A torch's bent copper neck must plug into its holder at a fixed angle, carry the current across and keep the gas in. This piece is the neck's rear end. Datum: the holder's front face, x forward. Sizes in mm.

- Holder: slit socket of 16, 24.5 deep, squeezed by two screws at x -9. The slits reach back to x -15.5.
- An M3 screw with a cone point comes from the side at x -13 and sets the angle before the clamp is closed.
- Neck tube: copper, 14 outside, brazed in. It starts at x 2, and from x 7 it bends with a radius of 90.
- A heat sleeve covers the tube from x 14.5.
- Air fitting: M5 thread 4 long, seat of 8 across, from the same side as the cone screw at x 8.
- A 4 mm wire liner passes through, with gas round it.
- 250 A at 70% duty; 45 N sideways, 164 ahead.
- 400 a year.

The joint must clamp, conduct, seal and braze, and brass C360 does all four. It is turned, with the flat, vee and port added after.

The plug is 15.97 mm across and reaches to x -24. Its O-ring groove lies at x -21.5 to -19.5, behind the slits, where the socket is still a closed ring. The vee at x -13, about 1.4 mm deep with tapered ends, takes the cone point, which turns the neck to the vee's middle without play.

In front a 19 mm head stops on the holder. Its 14.1 mm bore leaves 0.05 mm a side for the braze. The tube already bends inside it and is 7.5² / 180 = 0.31 mm off at the mouth, so the last 4.5 mm flare to 14.9 mm.

A flat 8.5 mm from the axis is 8.5 mm wide, just enough for the fitting's seat. The port is tapped through root and tube after brazing, so the holes line up.

At the holder's face the bending is 45 x 164 / 389 = 19 MPa.

The model, in build123d:

```python
"""Neck root."""

import math
from collections import namedtuple
from build123d import *

BREAK, LEAD = 0.3, 0.5  # broken edge, lead-in chamfer
SLIP = 0.03
PITCH = {2: 0.4, 3: 0.5, 4: 0.7, 5: 0.8, 6: 1, 8: 1.25}
GLAND_DEPTH = 1.2
GLAND_W = 2
ROOT_X = 184.5
DUCT_D = 6.5
ROOT_D = 16
SOCKET_END = 160
KEY_SCREW_X = 171.5
KEYWAY_DEPTH = 1.4
KEYWAY_L = 3
JACKET_X = 199
FRONT_D = 19
CORE_D = 14
CORE_X = 186.5
BRAZE_GAP = 0.1
AIR_X = 192.5
AIR_SEAT_Y = -8.5
Holes = namedtuple("Holes", "kind points way d depth through pitch")
WAYS = {"+X": (1, 0, 0), "-X": (-1, 0, 0), "+Y": (0, 1, 0), "-Y": (0, -1, 0), "+Z": (0, 0, 1), "-Z": (0, 0, -1)}


def holes(kind, way, at, spots, d, to, through=False, pitch=None):
    """Holes that go along way from the coordinate at to the coordinate to; spots give their other two coordinates."""
    axis = "XYZ".index(way[1])
    points = [(*spot[:axis], at, *spot[axis:]) for spot in spots]
    return Holes(kind, points, WAYS[way], d, abs(to - at), through, pitch or (PITCH[d] if kind == "tap" else None))


def core_depth(h):
    """How deep the drill goes ahead of a tap or reamer."""
    return h.depth + (0 if h.through else 1.5 * h.pitch if h.kind == "tap" else 0.6 if h.kind == "ream" else 0)


def core_d(h):
    """The drill ahead of a tap or reamer."""
    return math.ceil((h.d - h.pitch) * 10 - 1e-6) / 10 if h.kind == "tap" else round(h.d - 0.2, 1) if h.kind == "ream" else h.d


def drill(*hole_sets):
    """Cuts holes into the part being built; reamed and bored ones get a lead-in."""
    down = (Align.CENTER, Align.CENTER, Align.MAX)
    for h in hole_sets:
        with Locations(*[Plane(point, z_dir=-Vector(h.way)) for point in h.points]):
            Cylinder(h.d / 2, h.depth, align=down, mode=Mode.SUBTRACT)
            if core_depth(h) > h.depth:
                Cylinder(core_d(h) / 2, core_depth(h), align=down, mode=Mode.SUBTRACT)
            if h.kind in ("ream", "bore"):
                Cone(h.d / 2, h.d / 2 + BREAK, BREAK, align=down, mode=Mode.SUBTRACT)


def half_section(axis, *corners):
    """The sketch of a turned piece from corners (station, diameter) or (station, diameter, chamfer)."""
    spots, points = [Vector(c[0], c[1] / 2) for c in corners], []
    for k, corner in enumerate(corners):
        beside = (spots[k - 1], spots[(k + 1) % len(spots)])
        points += [spots[k] + (other - spots[k]).normalized() * corner[2] for other in beside] if len(corner) > 2 else [spots[k]]
    return {"X": Plane.XY, "Y": Plane.YZ, "Z": Plane.ZX}[axis] * Face(Wire.make_polygon(points))


def outline(axis, at, *corners):
    """A sketch square to an axis from corners in the other two coordinates, each with its radius if it has one."""
    k = "XYZ".index(axis)
    spots = [Vector(*c[:k], at, *c[k:2]) for c in corners]
    face = Face(Wire.make_polygon(spots))
    for spot, corner in zip(spots, corners):
        if len(corner) > 2:
            face = face.fillet_2d(corner[2], [face.vertices().sort_by_distance(spot)[0]])
    return face


def rectangle(axis, at, first, second, radius=None):
    """A rectangular sketch square to an axis, from the limits of the other two coordinates."""
    return outline(axis, at, *[(first[a], second[b], radius) if radius else (first[a], second[b]) for a, b in ((0, 0), (1, 0), (1, 1), (0, 1))])


def gland(station, d):
    """The corners of an O-ring groove in a diameter."""
    root = d - 2 * GLAND_DEPTH
    return (station, d), (station, root), (station + GLAND_W, root), (station + GLAND_W, d)


X = Vector(1, 0, 0)
Y = Vector(0, 1, 0)
OUT = 60  # a cut this long leaves any piece
ROOT_REAR, ROOT_FRONT, ROOT_SEAL_X = SOCKET_END + 0.5 - ROOT_X, JACKET_X - ROOT_X, SOCKET_END + 3
KEYWAY_X, KEYWAY_Y = [KEY_SCREW_X - ROOT_X + side * KEYWAY_L / 2 for side in (-1, 1)], KEYWAY_DEPTH - ROOT_D / 2
AIR_PORT = holes("tap", "+Y", AIR_SEAT_Y, [(AIR_X - ROOT_X, 0)], 5, -5, True)  # tapped through root and core after brazing

d, bore, seat = ROOT_D - SLIP, CORE_D + BRAZE_GAP, CORE_X - ROOT_X
with BuildPart() as part:
    revolve(half_section("X", (ROOT_REAR, DUCT_D, 1), (ROOT_REAR, d, 0.8), *gland(ROOT_SEAL_X - ROOT_X, d), (0, d), (0, FRONT_D), (ROOT_FRONT, FRONT_D, LEAD), (ROOT_FRONT, bore + 0.8),
                         (ROOT_FRONT - 4.5, bore), (seat, bore), (seat, DUCT_D)), Axis.X)
    # the key screw's cone point turns the neck to the middle of this vee, without play, before the clamp is drawn shut
    extrude(outline("X", KEYWAY_X[0], (KEYWAY_Y, 0), (KEYWAY_Y - 2, 2), (KEYWAY_Y - 2, -2)), KEYWAY_L, X, mode=Mode.SUBTRACT)
    with Locations(*[Plane((x, KEYWAY_Y, 0), z_dir=Y) for x in KEYWAY_X]):
        Cone(2, 0, 2, align=(Align.CENTER, Align.CENTER, Align.MAX), mode=Mode.SUBTRACT)
    extrude(rectangle("Y", AIR_SEAT_Y, (-OUT, OUT), (-OUT, OUT)), OUT, -Y, mode=Mode.SUBTRACT)
    drill(AIR_PORT)

result = part.part
```
